The truck's last protection for feet and ankles is a soft edge round its front. Datum: centre line x = 0, steering axis y = 0 with the front toward −y, floor z = 0.

It sits on a steel rail whose outer faces lie at x = ±335 and y = −243 mm, with 21 mm corner radii. The rail starts at z = 35 and ends at y = 24. Screw heads on the rail begin at z = 72.7 and must stay reachable. A ribbon switch, 4 mm thick and 14 mm high, has to lie inside along front and sides, and trips when pinched by 2 mm. Its lead enters the rail at x = −150, z = 46.

After the switch trips, the truck, 1730 kg at 0.15 m/s, still rolls up to 30 mm on a ramp. The edge must give way that far. Keep at least 30 mm above the floor and within 450 mm of the centre line. We build 400 a year.

A touch must trip the switch first, and the rubber must then fold. I make one EPDM shell, compression moulded and open below, so the core leaves by the lower rim.

The face stands 57 mm off the rail. Behind its 5 mm wall is a 4 mm slot for the ribbon, backed by a 4 mm web, so the first push should pinch the switch. Sixteen ribs, 3 mm thick, join the web to the 5 mm back wall. They are slanted, because straight ribs would stand as struts before buckling. Between web and back wall there are 57 − 5 − 4 − 4 − 5 = 39 mm; a rib folds double, 2 × 3 = 6 mm, and leaves 33 mm, more than the 30 mm asked. How softly the shell's top folds is to be tested. So is whether the ribbon trips before the ribs fold: in EPDM of about 4 MPa modulus a rib, 52 mm long and 30 mm high, buckles at roughly 10 N or less. If the ribs fold first, the switch trips too late, and before the mould is made they must become 4 mm thick and stand 45 mm apart instead of 75. That bears (4/3)³ × 75/45 = 4 times as much, and folded double leaves 39 − 8 = 31 mm. Any closer, the folded ribs, 43 mm wide, would lie on one another and eat into the 30 mm; if four times is too little, the ribbon must be one that trips more lightly.

The shell runs from z = 35 to 70, clear of floor and screw heads. Its front corners have a 90 mm radius and its upper outer edge 20 mm. The back wall gives the face for bonding. A notch 8 mm wide lets the switch's lead through at x = −150.

The part in build123d (millimetres):

```python
"""Bumper. A rubber shell, open below. The first 2 mm of a touch should pinch the ribbon switch between its face and a web."""

import math
from build123d import *

sin = lambda degrees: math.sin(math.radians(degrees))
cos = lambda degrees: math.cos(math.radians(degrees))
polar = lambda radius, angle: (radius * cos(angle), radius * sin(angle))
Z = Vector(0, 0, 1)
SIDES = (-1, 1)
T3 = 3.04
SKIRT_HALF = 332
SKIRT_Y = -240
SKIRT_BOTTOM = 35
SKIRT_R = 16
BUMPER_HALF, BUMPER_Y, BUMPER_END, BUMPER_TOP, BUMPER_R, BUMPER_WALL = 392, -300, 24, 70, 90, 5
RIBBON_T = 4
BUMPER_WEB = 4
BUMPER_RIB = 3
BUMPER_RIB_LEAN = 36


def block(xs, ys, zs, mode=Mode.ADD, r=0):
    with BuildPart(mode=Mode.PRIVATE) as lump:
        with Locations((sum(xs) / 2, sum(ys) / 2, sum(zs) / 2)):
            Box(*(abs(b - a) for a, b in (xs, ys, zs)))
        if r:
            fillet(lump.edges().filter_by(Axis.Z), r)
    add(lump.part, mode=mode)


def outline(points, r=0):
    """A polygon whose corners are rounded by r, or by a third number of their own."""
    with BuildSketch(mode=Mode.PRIVATE) as flat:
        with BuildLine():
            Polyline([p[:2] for p in points], close=True)
        make_face()
        for p in points:
            if radius := p[2] if len(p) > 2 else r:
                fillet(flat.vertices().sort_by_distance((*p[:2], 0))[0], radius)
    face = flat.face()
    return face if face.normal_at().Z > 0 else -face


def mirrored(half):
    return [*half, *[(-p[0], *p[1:]) for p in reversed(half)]]


def strip(points, t):
    """The section of a bent sheet: points (x, y, inner radius) are the corners of its right-hand face, and it lies t to their left."""
    corners = [Vector(*p[:2]) for p in points]
    lefts = [Z.cross((b - a).normalized()) for a, b in zip(corners, corners[1:])]
    right, left = [], []
    for k, p in enumerate(points):
        a, b = lefts[max(k - 1, 0)], lefts[min(k, len(lefts) - 1)]
        q, r, turns_left = corners[k] + (a + b) * (t / (1 + a.dot(b))), p[2] if len(p) > 2 else 0, a.cross(b).Z > 0
        right.append((*p[:2], r and r + t * turns_left))
        left.append((q.X, q.Y, r and r + t * (not turns_left)))
    return outline(right + left[::-1])


def horseshoe(half, front, end, r):
    """The outer face of a sheet that wraps the truck's front."""
    return [(-half, end), (-half, front, r), (half, front, r), (half, end)]


BUMPER_LEAD = (-150, 46)


def bumper_body(inset, bottom):
    """The bumper as one solid, inset from its outer face."""
    with BuildPart() as body:
        plan = [(BUMPER_HALF - inset, BUMPER_Y + inset, BUMPER_R - inset), (BUMPER_HALF - inset, BUMPER_END - inset, 30 - inset), (SKIRT_HALF + T3 + inset, BUMPER_END - inset),
                (SKIRT_HALF + T3 + inset, SKIRT_Y - T3 - inset, SKIRT_R + 2 * T3 - 1 + inset)]
        extrude(Plane.XY.offset(bottom) * outline(mirrored(plan)), BUMPER_TOP - inset - bottom)
        outer = lambda p: abs(p.X) > SKIRT_HALF + 12 + inset or p.Y < BUMPER_Y + inset + 1
        fillet([e for e in body.faces().sort_by(Axis.Z)[-1].edges() if outer(e.position_at(0.5))], 20 - inset)
    return body.part


def bumper_ribs():
    """Where each rib leaves the web and where it meets the back wall, on the right half."""
    web, wall, lean = BUMPER_WALL + RIBBON_T + BUMPER_WEB - 1, T3 + BUMPER_WALL - 1, BUMPER_RIB_LEAN
    corner = Vector(BUMPER_HALF - BUMPER_R, BUMPER_Y + BUMPER_R) + Vector(*polar(BUMPER_R - web, -60))
    return [*[((x, BUMPER_Y + web), (x + lean, SKIRT_Y - wall)) for x in (20, 95, 170, 255)], ((corner.X, corner.Y), (SKIRT_HALF + wall, SKIRT_Y + 24)),
            *[((BUMPER_HALF - web, y), (SKIRT_HALF + wall, y + lean)) for y in (-200, -125, -50)]]


inset = BUMPER_WALL + RIBBON_T
with BuildPart() as room:
    add(bumper_body(BUMPER_WALL, SKIRT_BOTTOM - 1))
    with BuildSketch(Plane.XY.offset(SKIRT_BOTTOM - 1)):
        add(strip(horseshoe(BUMPER_HALF - inset, BUMPER_Y + inset, BUMPER_END - 36, BUMPER_R - inset - BUMPER_WEB), BUMPER_WEB))
        for a, b in bumper_ribs():
            for s in SIDES:
                with Locations(Location((s * (a[0] + b[0]) / 2, (a[1] + b[1]) / 2), math.degrees(math.atan2(b[1] - a[1], s * (b[0] - a[0]))))):
                    Rectangle(math.dist(a, b) + 1, BUMPER_RIB)
    extrude(amount=BUMPER_TOP, mode=Mode.SUBTRACT)
with BuildPart() as bumper:
    add(bumper_body(0, SKIRT_BOTTOM))
    add(room.part, mode=Mode.SUBTRACT)
    block((BUMPER_LEAD[0] - 4, BUMPER_LEAD[0] + 4), (BUMPER_Y + inset - 1, SKIRT_Y), (SKIRT_BOTTOM, BUMPER_LEAD[1] + 4), Mode.SUBTRACT)  # the switch's lead

result = bumper.part
```
